Four pins a year are wanted for the hinge of a tilting deck.

Everything is measured inward from the outer face of the deck's hinge plate. The plate is 12 mm thick with a reamed 25 mm hole, and the pin must stay fixed in it. A bronze bush with a 25 mm bore runs from 12.2 to 44.2 mm, and the block that holds it ends at 45.7 mm. The pin goes in from outside once the deck is in place. The block must not be able to slide off its inner end, where a standard E-clip for a 19 mm groove, 1.75 mm thick, can be pushed on.

The bush loads the pin with up to 1.5 kN while the deck swings slowly through 20°. It stands in rain and mud.

The pin has to be tight in one hole and free in the next, so it has two diameters. The first 11 mm are 25.04 mm, a press fit in the plate. A short taper then leads down to 24.94 mm, which runs in the bush. Since the smaller part goes in first, it passes the plate's hole freely.

A head 34 mm across and 4 mm thick stops the pin against the plate. The 19 mm groove starts at 46.2 mm, half a millimetre past the block, so the clip retains it without rubbing. The groove lies beyond the bush and carries no bending.

The load's middle is 16.2 mm from the plate: 1,500 × 16.2 = 24 N·m, or 16 MPa in the pin. Strength is no issue. I choose 42CrMo4 for a hard-wearing journal, turned and grooved in one chucking so that both diameters run true, then zinc plated.

CAD program (CadQuery, mm):

```python
"""Hinge pin. Pressed into the hinge plate, and running in the bush."""

import cadquery as cq

HINGE_D = 25
HINGE_BLOCK_W = 30
HINGE_PLATE_T = 12
BUSH, HINGE_PLAY = (32, 32, 39, 3.5), 0.2  # flanged bush to ISO 2795: outside, whole length, flange and its thickness


def turned(points):
    """Revolves a half section, given as (diameter, z), about Z."""
    return (
        cq.Workplane("XZ")
        .polyline([(d / 2, z) for d, z in points])
        .close()
        .revolve(360, (0, 0, 0), (0, 1, 0))
    )


HINGE_GAP = BUSH[3] + HINGE_PLAY
HINGE_CLIP = HINGE_PLATE_T + HINGE_GAP + HINGE_BLOCK_W + 0.5

groove, press, run = HINGE_CLIP, HINGE_D + 0.04, HINGE_D - 0.06  # groove for DIN 6799 19

result = turned([
    (0, -4), (32, -4), (34, -3), (34, 0),
    (press, 0), (press, HINGE_PLATE_T - 1), (run, HINGE_PLATE_T),
    (run, groove), (19, groove), (19, groove + 1.8), (run, groove + 1.8),
    (run, groove + 5), (run - 2, groove + 6), (0, groove + 6),
])
```
